Rotor shaft for a servo motor: 20 N m peak at 3,300 rpm from the rotor to the front end, and 13 N m from the brake. Stations are in mm from the mounting face, rearward positive.

- Pinion sleeve: bore 18, 27 deep, butts at −17; 6 mm key; pressed on
- Lip seal: 28, from −8.5 to −1.5
- Ball bearing: bore 30, 4 to 20, located both ways
- Rotor core with end rings: bore 34, 36 to 90, shrunk on from the rear; a tab 5.8 wide and 1.6 high at the bottom of the core's bore, 42 to 84
- Brake hub: bore 25, 93 to 113; 8 mm key
- Ball bearing: bore 20, 144 to 158
- Resolver rotor: bore 12, 163 to 179; 4 mm key; M10 x 1 nut, 8.4 high, behind it

The cover is at 190. Everything must run true to the two bearings.

Every piece has to slide on from its own end, so the shaft is thickest near the front bearing and steps down both ways. A 39 mm collar from 20 to 36 mm stops the front bearing on one side and the rotor on the other. Circlip grooves hold both bearings and the brake hub.

It is turned from quenched and tempered 42CrMo4 between centres, and the seats are ground. The seal track is induction hardened against wear by the lip.

The weakest driven section is the 18 mm stub under its keyway. As a 14.5 mm round it sees 16 × 20,000 / (π × 14.5³) = 33 MPa.

The core seat is 0.07 mm oversize for the shrink fit, with a keyway 6 mm wide and 1.8 mm deep that runs out at the rear, so the tab can enter. A relief lets the whole nut sit on thread. The tail ends at 188.5 mm.

The part in build123d (millimetres):

```python
"""Shaft."""

import math
from build123d import *

FLANGE_T = 18
SEAL = (28, 52, 7)  # DIN 3760: shaft, bore, width
FRONT_BEARING = (30, 62, 16)  # 6206
FRONT_BEARING_Z = 4
HOUSING_L = 120
FIT = 0.02  # comes off the male part of a pilot or sliding seat
PRESS = 0.03  # goes on the male part of a keyed, steel press fit
BEARING_PRESS = 0.01  # k6
BRAKE_SEAT_Z = 4
REAR_BEARING = (20, 47, 14)  # 6204
REAR_BEARING_GAP = 2  # between brake and bearing
RESOLVER_SEAT_Z = 25
SEAM_Z = -17  # where the sleeve butts on the shaft
STUB = (18, 26)  # of the shaft, inside the sleeve
CENTRE_D = 4  # 60 degree centre holes
COLLAR_D = 39
CORE_SEAT_D = 34
CORE_SHRINK = 0.07  # the aluminium rings keep 0.04 of it at 100 C
CORE_KEYWAY = (6, 1.8)
NECK_D = 30
HUB_SEAT_D = 25
TAIL_D = 12
TAIL_THREAD = (10, 1, 9.5)  # M10 x 1, and its length behind the resolver
KEYS = {4: (4, 2.5, 1.8), 6: (6, 3.5, 2.8), 8: (7, 4, 3.3)}  # DIN 6885 by width: height, depth in shaft, depth in hub
STUB_KEY = (6, 20)
HUB_KEY = (8, 18)
TAIL_KEY = (4, 10)
CIRCLIPS = {20: (1.2, 19, 4, 2.6), 25: (1.2, 23.9, 4.4, 3), 30: (1.5, 28.6, 5, 3.5)}  # DIN 471 by shaft: thickness, groove, lug, back
LAMINATION_T = 0.35  # with its coat of bonding varnish
LAMINATIONS = 120
STACK_Z = 42
BALANCE_RING_T = 6
HUB_Z = 93
HUB_L = 20
RESOLVER_L = 16
REAR_Z = FLANGE_T + HOUSING_L
STUB_Z = SEAM_Z - STUB[1]
RETAINER_Z = FRONT_BEARING_Z + FRONT_BEARING[2]
STACK_L = round(LAMINATIONS * LAMINATION_T, 2)
STACK_END = STACK_Z + STACK_L
REAR_BEARING_Z = REAR_Z + BRAKE_SEAT_Z + REAR_BEARING_GAP
WAVE_Z = REAR_BEARING_Z + REAR_BEARING[2]
RESOLVER_Z = REAR_Z + RESOLVER_SEAT_Z
NUT_Z = RESOLVER_Z + RESOLVER_L
TAIL_END = NUT_Z + TAIL_THREAD[2]


def tan(angle):
    return math.tan(math.radians(angle))


SHAFT_KEYS = [(STUB_KEY, STUB[0], SEAM_Z - STUB[1] / 2), (HUB_KEY, HUB_SEAT_D, HUB_Z + HUB_L / 2), (TAIL_KEY, TAIL_D, RESOLVER_Z + 2 + TAIL_KEY[1] / 2)]  # key, seat, middle
CIRCLIP_GROOVES = [(FRONT_BEARING[0], FRONT_BEARING_Z - CIRCLIPS[30][0] - 0.1), (HUB_SEAT_D, HUB_Z + HUB_L), (REAR_BEARING[0], WAVE_Z)]  # shaft, front edge


def half_section(*profiles):
    """The closed outline through lists of (diameter, z), to revolve about z."""
    with BuildSketch(Plane.XZ) as section:
        with BuildLine():
            Polyline(*[(d / 2, z) for profile in profiles for d, z in profile], close=True)
        make_face()
    return section.sketch


def band(inside, outside, z0, z1):
    return half_section([(inside, z0), (outside, z0), (outside, z1), (inside, z1)])


def key_plane(key, seat_d, z):
    """The floor of a keyway on the underside of a shaft, with x along the shaft."""
    return Plane((0, -(seat_d / 2 - KEYS[key[0]][1]), z), x_dir=(0, 0, 1), z_dir=(0, -1, 0))


def steps(way, *sections):
    """The profile of a stepped shaft from its end inward: each section is (diameter, start, chamfer), and the last only closes it."""
    points = []
    for (d, z, chamfer), (_, end, _) in zip(sections, sections[1:]):
        points += [(d - 2 * chamfer, z), (d, z + way * chamfer), (d, end)]
    return points


CORE_SEAT = (STACK_Z - BALANCE_RING_T, STACK_END + BALANCE_RING_T + 1)
CENTRE_L = CENTRE_D / 2 / tan(30)
THREAD_RELIEF = (TAIL_THREAD[0] - 1.5, NUT_Z - 2.5, NUT_Z - 0.5)  # under the resolver, so that the whole nut is on the thread
SHAFT_FRONT = steps(1, (STUB[0] + PRESS, STUB_Z, 1), (SEAL[0], SEAM_Z, 0.8), (FRONT_BEARING[0] + BEARING_PRESS, -0.5, 0.5), (COLLAR_D, RETAINER_Z, 0.5), (0, CORE_SEAT[0] - 2, 0))
SHAFT_REAR = steps(-1, (TAIL_THREAD[0], TAIL_END, 0.8), (TAIL_D - FIT, THREAD_RELIEF[1], 0.4), (REAR_BEARING[0] + BEARING_PRESS, RESOLVER_Z, 1), (HUB_SEAT_D - FIT, REAR_BEARING_Z, 0.4),
                   (NECK_D, HUB_Z, 0.4), (CORE_SEAT_D + CORE_SHRINK, CORE_SEAT[1], 1), (COLLAR_D, CORE_SEAT[0], 0.5), (0, CORE_SEAT[0] - 1, 0))
SHAFT_GROOVES = [(CIRCLIPS[d][1], z, z + CIRCLIPS[d][0] + 0.1) for d, z in CIRCLIP_GROOVES] + [THREAD_RELIEF]
CORE_KEYWAY_Z = STACK_Z - CORE_KEYWAY[0] / 2  # its closed end; it runs out at the rear

with BuildPart() as shaft:
    front_centre, rear_centre = [(0, STUB_Z + CENTRE_L), (CENTRE_D, STUB_Z)], [(CENTRE_D, TAIL_END), (0, TAIL_END - CENTRE_L)]
    revolve(half_section(front_centre, SHAFT_FRONT, SHAFT_REAR[::-1], rear_centre), Axis.Z)
    for d, z0, z1 in SHAFT_GROOVES:
        revolve(band(d, COLLAR_D, z0, z1), Axis.Z, mode=Mode.SUBTRACT)
    for key, seat, z in SHAFT_KEYS:
        with BuildSketch(key_plane(key, seat, z)):
            SlotOverall(key[1], key[0])
        extrude(amount=seat, mode=Mode.SUBTRACT)
    length = CORE_SEAT[1] + CORE_KEYWAY[0] - CORE_KEYWAY_Z
    with BuildSketch(Plane((0, CORE_KEYWAY[1] - CORE_SEAT_D / 2, CORE_KEYWAY_Z + length / 2), x_dir=(0, 0, 1), z_dir=(0, -1, 0))):
        SlotOverall(length, CORE_KEYWAY[0])
    extrude(amount=CORE_SEAT_D, mode=Mode.SUBTRACT)

result = shaft.part
```
